This is the top sheet of a lit canopy that holds a camera over a worktable. Sizes are from the middle of the rear edge, forwards and sideways.

The canopy is 1500 mm wide and 1070 mm deep, with front corners of 50 mm radius. Its walls are 1.5 mm steel, along the front and both sides. There is no wall under the rear edge; a loose rear sheet is screwed on just behind it, and nothing may stick out there. A light tray hangs from the lid by two cross walls, 525 and 965 mm forward. The camera sits below the tray, 695 mm forward.

A hand must reach the camera from above, behind the tray. The cover for that opening is 290 x 160 mm, with four M4 screws 135 mm to each side and 70 mm ahead and behind its middle.

All is welded and powder coated. Sixty a year.

The lid follows the canopy's outline and is welded to its walls, so it is 1.5 mm DC01 like them, cut by laser. The two cross walls of the tray hold up its front half. The rear edge is free over 1500 mm and would sag and flutter.

I fold that edge 25 mm down. The flange ends flush with the rear edge, so the rear sheet still fits. It stops 10 mm short of each side, clear of the side walls. A relief slot 2 mm wide and 5 mm deep at each end keeps the fold from tearing the corner. Some sag will remain and has to be measured.

The opening for the hand is 250 x 120 mm with 15 mm corners. Its middle is 440 mm forward, so its front edge lies 25 mm behind the tray. The cover laps it by 20 mm all round. The laser leaves its rim sharp, and a forearm rubs against it, so I have all cut edges brushed round by 0.3 mm before the sheet is folded, welded and coated. The program notes this and draws them square. Four 6.1 mm holes take M4 rivet nuts, as the sheet is too thin for threads.

The part in build123d (millimetres):

```python
"""Canopy lid. Its rear edge spans from side to side, and is folded down to stiffen it.

y runs rearward, with the rear edge at 1130; z runs up from the underside of the sheet.
All cut edges are brushed round by 0.3 before the sheet is folded, welded and coated; drawn sharp."""

from build123d import *

UP = (0, 0, 1)
RIGHT = (1, 0, 0)
BACK = (0, 1, 0)
SIDES = (-1, 1)
CUT = Mode.SUBTRACT
RIVET_NUT = {3: 5.1, 4: 6.1, 5: 7.1, 8: 11.1}
WIDTH = 1500
HALF = WIDTH / 2
REAR = 1130  # the lid's rear edge
THIN = 1.5
CANOPY_Y = 60
CANOPY_R = 50
LID_FLANGE, LID_FLANGE_HALF, LID_RELIEF = 25, HALF - 10, (2, 5)  # a relief's width and depth
HATCH_Y = 690
HATCH_WAY = (250, 120, 15)
HATCH_SCREWS = [(x * 135, HATCH_Y + y * 70, THIN) for x in SIDES for y in SIDES]


def facing(points, way, places=(Pos(),)):
    """A location at each point of each place, with its z along way."""
    return [place * Plane(p, z_dir=way).location for place in places for p in points]


def block(x0, x1, y0, y1, z0, z1, mode=Mode.ADD):
    with Locations((min(x0, x1), min(y0, y1), min(z0, z1))):
        Box(abs(x1 - x0), abs(y1 - y0), abs(z1 - z0), align=Align.MIN, mode=mode)


def holes(points, way, d, depth):
    """Round holes in the face that looks along way."""
    with Locations(*facing(points, way)):
        Cylinder(d / 2, depth, align=(Align.CENTER, Align.CENTER, Align.MAX), mode=CUT)


def outline(corners):
    """A sketch through corners (u, v) or (u, v, radius)."""
    with BuildSketch() as sketch:
        Polygon(*[c[:2] for c in corners], align=None)
        for u, v, radius in [c for c in corners if len(c) > 2]:
            fillet(sketch.vertices().sort_by_distance((u, v, 0))[0], radius)
    return sketch.sketch


def mirrored(corners):
    """The right half of an outline, from the bottom up, and its image on the left."""
    return corners + [(-c[0], *c[1:]) for c in reversed(corners)]


def windows(middles, width, height, radius=0):
    """A sketch of rectangles, or of slots if the radius is half their smaller side."""
    with BuildSketch() as sketch:
        with Locations(*[m[:2] for m in middles]):
            if 2 * radius >= max(width, height):
                Circle(radius)
            elif 2 * radius >= min(width, height):
                SlotOverall(max(width, height), min(width, height), rotation=90 * (height > width))
            elif radius:
                RectangleRounded(width, height, radius)
            else:
                Rectangle(width, height)
    return sketch.sketch


def prism(along, sketch, start, end, mode=Mode.ADD):
    """Extrudes a sketch in (y, z) along "x", in (x, z) along "y", or in (x, y) along "z"."""
    plane, way = {"x": (Plane.YZ.offset(start), RIGHT), "y": (Plane.XZ.offset(-start), BACK), "z": (Plane.XY.offset(start), UP)}[along]
    extrude(plane.location * sketch, end - start, dir=way, mode=mode)


def folded(line, t, radius=None):
    """The section of a folded sheet: line is one face, and the metal lies on its left. The inside radius is one thickness."""
    radius = radius or t
    runs = [(Vector(b) - Vector(a)).normalized() for a, b in zip(line, line[1:])]
    face, back = [], []
    for p, a, b in zip(line, runs[:1] + runs, runs + runs[-1:]):
        q = Vector(p) + Vector(-a.Y - b.Y, a.X + b.X) * (t / (1 + a.dot(b)))
        turn = a.cross(b).Z
        radii = ((), ()) if abs(turn) < 1e-6 else ((radius + t,), (radius,)) if turn > 0 else ((radius,), (radius + t,))
        face.append((*p, *radii[0]))
        back.append((q.X, q.Y, *radii[1]))
    return outline(face + back[::-1])


def canopy_plan(inset, rear):
    return outline(mirrored([(HALF - inset, CANOPY_Y + inset, CANOPY_R - inset), (HALF - inset, rear)]))


half, (wide, deep) = LID_FLANGE_HALF, LID_RELIEF
with BuildPart() as lid:
    prism("z", canopy_plan(0, REAR), 0, THIN)
    block(-half, half, REAR - deep, REAR, 0, THIN, CUT)
    prism("x", folded([(REAR, THIN - LID_FLANGE), (REAR, THIN), (REAR - deep, THIN)], THIN), -half, half)
    prism("z", windows([(s * (half + wide / 2), REAR) for s in SIDES], wide, 2 * deep, wide / 2), 0, THIN, CUT)
    prism("z", windows([(0, HATCH_Y)], *HATCH_WAY), 0, THIN, CUT)
    holes(HATCH_SCREWS, UP, RIVET_NUT[4], THIN)

result = lid.part
```
